Pushed along its length with 200 N, a belt conveyor on two H-shaped stands would fold where the stands meet the bed; design the plate that stiffens this joint at the rear of each stand. From the middle and the top of the stand's top bar, which is 40 mm wide, 25 mm high and runs across, the bed's flat rear wall rises from the bar with 9 mm holes for M8 bolts 17 mm up, one 10 mm toward the conveyor's near end and one 170 mm toward its middle; other plates on the wall begin 41 mm up, and a switch box 186 mm toward the middle. One fully raised stand may take the whole push at the floor, 947 mm below the bolts. Production is 200 a year, for a dry workshop with wood dust.

The push turns the stand against the bed with 200 × 947 = 189 N m. Two bolts 180 mm apart resist this with 1.05 kN each, so the plate is a long gusset that joins both to the bar.

It is 8 mm S235, laser-cut, welded and painted. A notch 40.4 × 25 mm drops over the bar, and the weld runs along three of the bar's sides, so the joint does not hinge on a single seam.

The weakest place is at the notch, where 38 mm of height remains: 1,050 × 150 = 158 N m, and 158,000 / 1,925 = 82 MPa, about a third of yield. Hardly more height is possible there, as only 3 mm is left to the plates above.

Beside the bar the plate is 63 mm deep. Its lower edge then rises toward the far bolt, because the bending falls off in that direction.

CAD program (FreeCAD, mm):

```python
"""Rear head plate."""

import FreeCAD as App
import Part
from FreeCAD import Vector

CLEAR = {4: 4.5, 5: 5.5, 6: 6.6, 8: 9}
NOTCH_PLAY = 0.4
EAR_R = 5
TOP_BAR_W = 40
TOP_BAR_H = 25
HEAD_PLATE_H = 38
GUSSET_X, GUSSET_T, GUSSET_BOLT_X = (-35, 45, 183), 8, (-10, 170)  # the rear head plate, toward the bed's middle
BED_Z = 1001
LOW_BOLT_Z = BED_Z + 17


def make_rear_head_plate():
    """A gusset that keeps the stand from folding lengthwise; its notch is welded to three sides of the top bar."""
    heel, knee, toe = GUSSET_X
    bottom = -GUSSET_T / 2
    points = [(heel, -TOP_BAR_H), (knee, -TOP_BAR_H), (toe, 0), (toe, HEAD_PLATE_H), (heel, HEAD_PLATE_H)]
    outline = Part.makePolygon([Vector(x, y, bottom) for x, y in points + points[:1]])
    plate = Part.Face(outline).extrude(Vector(0, 0, GUSSET_T))
    plate = plate.makeFillet(EAR_R, [e for e in plate.Edges if e.BoundBox.ZLength > GUSSET_T / 2])

    notch_w = TOP_BAR_W + NOTCH_PLAY
    notch = Part.makeBox(notch_w, TOP_BAR_H, GUSSET_T, Vector(-notch_w / 2, -TOP_BAR_H, bottom))
    holes = [
        Part.makeCylinder(CLEAR[8] / 2, GUSSET_T, Vector(x, LOW_BOLT_Z - BED_Z, bottom))
        for x in GUSSET_BOLT_X
    ]
    return plate.cut([notch] + holes)


result = make_rear_head_plate()
Part.show(result)
```
